The controls of a freezer sit in a steel-lidded box on its roof. This part is the floor, front and rear of that box.

Datum: middle of the box's underside; x right, y to the rear, z up.

- Roof threads M4 at (±118, -90) for this part, and at (±145, ±90) for the lid, through this part.
- The lid brings the two ends and the top, 65 mm high, 269 x 220 mm.
- Circuit board on six posts with 4.2 mm shanks: (-114, -64), (54, -64), (54, 44), (-114, 44), (-18, -2), (-30, -64).
- Two M4 earth studs near the mains inlet.
- A heater lead comes up through the roof at (0, 85), and an earth stud stands on it at (-100, 80).
- Rear: C14 inlet that snaps into 1.5 mm sheet, opening 27.5 x 32 mm, and two 6 mm mains cables.
- Front: four low-voltage cables, whose plugs need 16 mm holes.
- Must be earthed and contain a fire. 1,500 a year.

Earthing and fire call for metal, and the inlet's snaps fix the gauge at 1.5 mm. That is also thick enough for posts and studs that are pressed in, so the floor needs no loose nuts. Galvanised DX51D needs no paint, which would insulate the earth joints.

Front and rear are bent up from the floor to 64 mm, just under the lid. The ends stay open: until the lid goes on, hands and tools reach the board from both sides. The floor runs out to 306 mm, past the lid's ends, and gives its four screws somewhere to sit.

Mains and low voltage stay apart by position. The inlet and two 12 mm cable holes are in the rear wall; four 16 mm holes are in the front. All are centred 42 mm up, above the board.

In the floor, a 20 mm hole passes the heater lead. A 32 mm hole leaves room for a socket spanner round the roof's earth stud. Every opening is cut by laser in the flat, then two bends finish the part.

The part in OpenSCAD (millimetres):

```openscad
// Box base.

$fn = 96;

CLEAR = 4.5;
BOX_W = 270;
BOX_D = 220;
BOX_H = 66;
BOX_T = 1.5;
BOARD = [-30, -10];
BOARD_HOLES = [for (x = [-84, 84], y = [-54, 54]) [x, y], [12, 8], [0, -54]];
BOX_SCREWS = [[-118, -90], [118, -90]];
LID_SCREWS = [for (x = [-145, 145], y = [-90, 90]) [x, y]];
ENTRY_Z = 42;
GROMMET_XS = [-85, -25, 15, 60];  // the last grommet is for the user's alarm cable
RELIEF_XS = [-60, -25];
INLET_X = 95;
STUDS = [[65, 85], [25, 85]];
BOND = [-100, 80];
HEATER_LEAD = [0, 85];

module holes(d, places, turn = [0, 0, 0], length = 20) {
    for (p = places)
        translate(p) rotate(turn) cylinder(d = d, h = length, center = true);
}

// Upright rectangle standing on y = 0, its two lower corners rounded to r
module trough(w, h, r) {
    hull() {
        for (s = [-1, 1])
            translate([s * (w / 2 - r), r]) circle(r);
        translate([-w / 2, r]) square([w, h - r]);
    }
}

// Sheet folded up at the front and back, bent to the inside radius BOX_T
module folded_sheet() {
    rotate([90, 0, 90])
        linear_extrude(BOX_W - 4, center = true)
            difference() {
                trough(BOX_D, BOX_H - 2, 2 * BOX_T);
                translate([0, BOX_T]) trough(BOX_D - 2 * BOX_T, BOX_H, BOX_T);
            }
}

y = BOX_D / 2;

difference() {
    union() {
        folded_sheet();
        translate([0, 0, BOX_T / 2])
            cube([BOX_W + 36, BOX_D - 4 * BOX_T, BOX_T], center = true);
    }
    holes(CLEAR, concat(BOX_SCREWS, LID_SCREWS));
    holes(4.2, [for (p = BOARD_HOLES) BOARD + p]);
    holes(4, STUDS);
    holes(20, [HEATER_LEAD]);
    holes(32, [BOND]);
    holes(16, [for (x = GROMMET_XS) [x, -y, ENTRY_Z]], [-90, 0, 0]);  // each plug passes its grommet
    holes(12, [for (x = RELIEF_XS) [x, y, ENTRY_Z]], [-90, 0, 0]);
    translate([INLET_X, y, ENTRY_Z]) cube([27.5, 4, 32], center = true);  // IEC 60320 C14 inlet
}
```
